A suction tool lifts circuit panels with components up to 20 mm tall, and 1,200 of these heads a year hold its cups below two bars. From above, a hollow M5 screw comes through a 6.6 mm hole in the 20 mm wide bar and enters the head by 8 mm. From below, a 16 mm suction cup, 6 mm high, screws in with a hollow M5 stud 5 mm long. Vacuum of 0.8 bar must pass from screw to cup without leaking at the bar, and each head carries 10 N. The bar must stay clear of the components.

The height comes from the components: 22 mm of head and 6 mm of cup keep the bar 28 mm above the panel, 8 mm clear of the tallest part, and still at least 5 mm clear when suction flattens the cup, whose hollow is 3 mm deep. At 1,200 a year the head should need few operations, so it is sawn from 15.875 mm square 6061 bar, faced and tapped. The bar's width is about the cup's, but the head's corners stand 3.2 mm outside the cup, and come down to 3 mm above the panel with the cup flattened, so components taller than 3 mm must keep out of a 22.5 mm circle round the cup's middle.

One M5 thread right through serves both the screw and the cup. They fill 6.8 and 5 mm of it, as the seat takes the first 1.2 mm of the screw's 8, and the 9 mm between them stays open for air. The top has a seat 10.2 mm wide and 1.2 mm deep, which squeezes a 1.5 mm O-ring by 20% round the bar's hole.

The part in build123d (millimetres):

```python
"""Pickup head."""

from build123d import *

GROOVE_H = 1.2
CENTRE = [(0, 0)]
SEAL_SEAT_D = 10.2
HEAD_W = 15.875
HEAD_H = 22


def boss(d, z0, z1, spots=CENTRE, plane=Plane.XY, mode=Mode.ADD):
    with Locations(*[plane.location * Pos(x, y, (z0 + z1) / 2) for x, y in spots]):
        Cylinder(d / 2, abs(z1 - z0), mode=mode)


def bore(d, z0, z1, spots=CENTRE, plane=Plane.XY):
    boss(d, z0, z1, spots, plane, Mode.SUBTRACT)


def patch(x0, x1, y0, y1, radius=0, mode=Mode.ADD):
    """A rectangle by its edges, in the sketch that is being built."""
    with Locations(((x0 + x1) / 2, (y0 + y1) / 2)):
        if radius:
            RectangleRounded(abs(x1 - x0), abs(y1 - y0), radius, mode=mode)
        else:
            Rectangle(abs(x1 - x0), abs(y1 - y0), mode=mode)


def oblong(x0, x1, y0, y1, radius=0):
    with BuildSketch() as outline:
        patch(x0, x1, y0, y1, radius)
    return outline.sketch


def centred(length, width, radius=0, x=0, y=0):
    return oblong(x - length / 2, x + length / 2, y - width / 2, y + width / 2, radius)


def pad(outline, z0, z1, draft=0, plane=Plane.XY, mode=Mode.ADD, end_r=0):
    """An outline extruded from z0 to z1; with draft it narrows on the way, and end_r rounds its far edge."""
    for face in outline.faces():
        start = face if face.normal_at().Z * (z1 - z0) > 0 else -face
        with BuildPart(mode=Mode.PRIVATE) as lump:
            extrude(Pos(0, 0, z0) * start, abs(z1 - z0), taper=draft)
            if end_r:
                fillet(lump.edges().group_by(Axis.Z)[-1 if z1 > z0 else 0], end_r)
        add(plane.location * lump.part, mode=mode)


with BuildPart() as head:
    pad(centred(HEAD_W, HEAD_W), 0, HEAD_H)
    bore(5, 0, HEAD_H)
    bore(SEAL_SEAT_D, HEAD_H - GROOVE_H, HEAD_H)

result = head.part
```
